A navigation lidar of 0.8 kg stands on four hexagon posts on top of a driverless truck. We want a plate between the posts and the scanner's aluminium foot, to spread the clamping and keep the four posts square to each other.

Everything is measured from the scanner's vertical axis. Its foot is 106 × 106 mm, with four M6 threads on a 76 mm square, 11 mm deep. The posts are 10 mm across flats. Each has an M6 stud, 15 mm long, which goes up through your plate into the foot. A cover over the plugs begins 59 mm behind the axis; the other sides are free.

Expect vibration from floor joints and braking at 0.3 g. 400 a year, visible from below.

The studs decide the thickness. They are 15 mm long and the threads 11 mm deep, so a plate under 4 mm would let them bottom before anything is clamped. Over 9 mm, less than one diameter of thread would be left. At 6.35 mm, each stud has 8.65 mm in the foot.

The load itself is nothing: 0.8 kg at 0.3 g is about 2 N. Plain S235, laser-cut and powder-coated, does it, with four 6.6 mm holes on the 76 mm square.

From front to rear the plate is 106 mm, the same as the foot, so it stays 6 mm clear of the plug cover. Across the truck it is 120 mm and shows 7 mm on each side. The corners are rounded to 14 mm.

The part in CadQuery (millimetres):

```python
"""Lidar plate."""

import cadquery as cq

T6 = 6.35
CLEAR = {3: 3.4, 4: 4.5, 5: 5.5, 6: 6.6, 8: 9, 10: 11, 12: 13.5, 16: 17.5}
LIDAR_W = 106
LIDAR_POSTS = 76

result = (
    cq.Workplane("XY")
    .rect(LIDAR_W, LIDAR_W + 14)
    .extrude(T6)
    .edges("|Z")
    .fillet(14)
    .faces(">Z")
    .workplane(origin=(0, 0, T6))
    .rarray(LIDAR_POSTS, LIDAR_POSTS, 2, 2)
    .hole(CLEAR[6])
)
```
